The fixed shaft of a rotary printing press stands on this cap, which closes a square column 200 mm over its outer faces; 300 are needed a year, for indoor use. Each of the column's four 4 mm panels has, at the middle of its level top edge, a notch 68 mm wide and 5 mm deep, then a 9 mm hole 34 mm below the edge and a window that starts 55 mm below it. A stiff shaft flange, 160 mm square with four M10 bolts on a 124 mm square, sits centrally on top and brings down at most 1.64 kN of weight and squeegee force, with a tilt of 150 N x 1.115 m = 167 N m in any direction.

Weight should go straight into the panels' edges and not through bolts, so the cap is a flat 200 mm square that lies on all four. It is 4 mm S235, laser cut, folded and painted.

Between the shaft flange and the panels, 16 mm of sheet is unsupported. The loaded side carries 167 / 0.196 + 1640 / 4 = 1260 N. The panel bears it only beside the notch and the relief slots, over 160 - 70 = 90 mm of the flange's width, which gives 1260 x 16 / 240 = 84 MPa, well below the sheet's yield of 235 MPa.

The tilt also tries to lift the opposite side with up to 850 N. A tab down each side, bolted to the panel's outer face, holds it. The tabs are 60 mm wide, so their bends fit the notches, and they end 3 mm above the windows. Relief slots 5 mm wide beside each tab let it fold inside the outline while the sheet next to it stays flat on the panel.

CAD program (FreeCAD, mm):

```python
"""Column cap. Lies on the panels' edges, with a tab down each side; z = 0 is its top."""

import math

import FreeCAD as App
import Part
from FreeCAD import Vector

THICK = 4
HEAVY = 6
BEND_R = {THICK: 4, HEAVY: 8}  # inside
CLEAR = {8: 9, 10: 11, 12: 13.5}  # clearance holes
COLUMN = 100
COLUMN_TOP = 855
SEAM_Z = (245, 437, 629, 821)
TAB_W, TAB_H = 60, 56
CAP_Z = COLUMN_TOP + THICK
FLANGE_HOLES = 124
SIDES = (-1, 1)
FLANGE_BOLTS = [(s * FLANGE_HOLES / 2, e * FLANGE_HOLES / 2) for s in SIDES for e in SIDES]
Z = Vector(0, 0, 1)


def flange(start, end, up, height, t, corner=3):
    """A square edge flange of sheet t. It leaves the plate's outer face along start-end; seen from up, the plate lies to the left."""
    run, inner, outer = end - start, BEND_R[t], BEND_R[t] + t
    c = math.sqrt(0.5)
    profile = Part.Wire([
        Part.Arc(Vector(0, 0, 0), Vector(outer * c, outer - outer * c, 0), Vector(outer, outer, 0)).toShape(),
        Part.makeLine(Vector(outer, outer, 0), Vector(outer, height, 0)),
        Part.makeLine(Vector(outer, height, 0), Vector(inner, height, 0)),
        Part.makeLine(Vector(inner, height, 0), Vector(inner, outer, 0)),
        Part.Arc(Vector(inner, outer, 0), Vector(inner * c, outer - inner * c, 0), Vector(0, t, 0)).toShape(),
        Part.makeLine(Vector(0, t, 0), Vector(0, 0, 0)),
    ])
    part = Part.Face(profile).extrude(Vector(0, 0, run.Length))
    if corner:
        corners = [e for e in part.Edges
                   if abs(e.CenterOfMass.y - height) < 1e-4 and abs(e.BoundBox.XLength - t) < 1e-3
                   and e.BoundBox.ZLength < 1e-3]
        part = part.makeFillet(corner, corners)
    part.Placement = App.Placement(end, App.Rotation(run.cross(up), up, start - end, "ZXY"))
    return part


fold = COLUMN - THICK

plate = Part.makeBox(2 * COLUMN, 2 * COLUMN, THICK, Vector(-COLUMN, -COLUMN, -THICK))
plate = plate.makeFillet(5, [e for e in plate.Edges if e.BoundBox.ZLength > THICK / 2])

# room for a tab, with bend reliefs
y1, y2 = TAB_W / 2, TAB_W / 2 + 5
ym = (y1 + y2) / 2
tip = COLUMN - 10
x1, x2 = tip + 2.5, COLUMN + 10
notch = Part.Wire([
    Part.makeLine(Vector(x2, -y2, 0), Vector(x1, -y2, 0)),
    Part.Arc(Vector(x1, -y2, 0), Vector(tip, -ym, 0), Vector(x1, -y1, 0)).toShape(),
    Part.makeLine(Vector(x1, -y1, 0), Vector(fold, -y1, 0)),
    Part.makeLine(Vector(fold, -y1, 0), Vector(fold, y1, 0)),
    Part.makeLine(Vector(fold, y1, 0), Vector(x1, y1, 0)),
    Part.Arc(Vector(x1, y1, 0), Vector(tip, ym, 0), Vector(x1, y2, 0)).toShape(),
    Part.makeLine(Vector(x1, y2, 0), Vector(x2, y2, 0)),
    Part.makeLine(Vector(x2, y2, 0), Vector(x2, -y2, 0)),
])
notch = Part.Face(notch).extrude(Vector(0, 0, -THICK))

tab = flange(Vector(fold, TAB_W / 2, 0), Vector(fold, -TAB_W / 2, 0), Vector(0, 0, -1), TAB_H, THICK, 10)
tab = tab.cut(Part.makeCylinder(CLEAR[8] / 2, THICK, Vector(COLUMN, 0, SEAM_Z[-1] - CAP_Z), Vector(1, 0, 0)))

for x, y in FLANGE_BOLTS:
    plate = plate.cut(Part.makeCylinder(CLEAR[10] / 2, THICK, Vector(x, y, -THICK)))
for angle in (0, 90, 180, 270):
    plate = plate.cut(notch.rotated(Vector(), Z, angle))

tabs = [tab.rotated(Vector(), Z, angle) for angle in (0, 90, 180, 270)]
result = plate.multiFuse(tabs).removeSplitter()
Part.show(result)
```
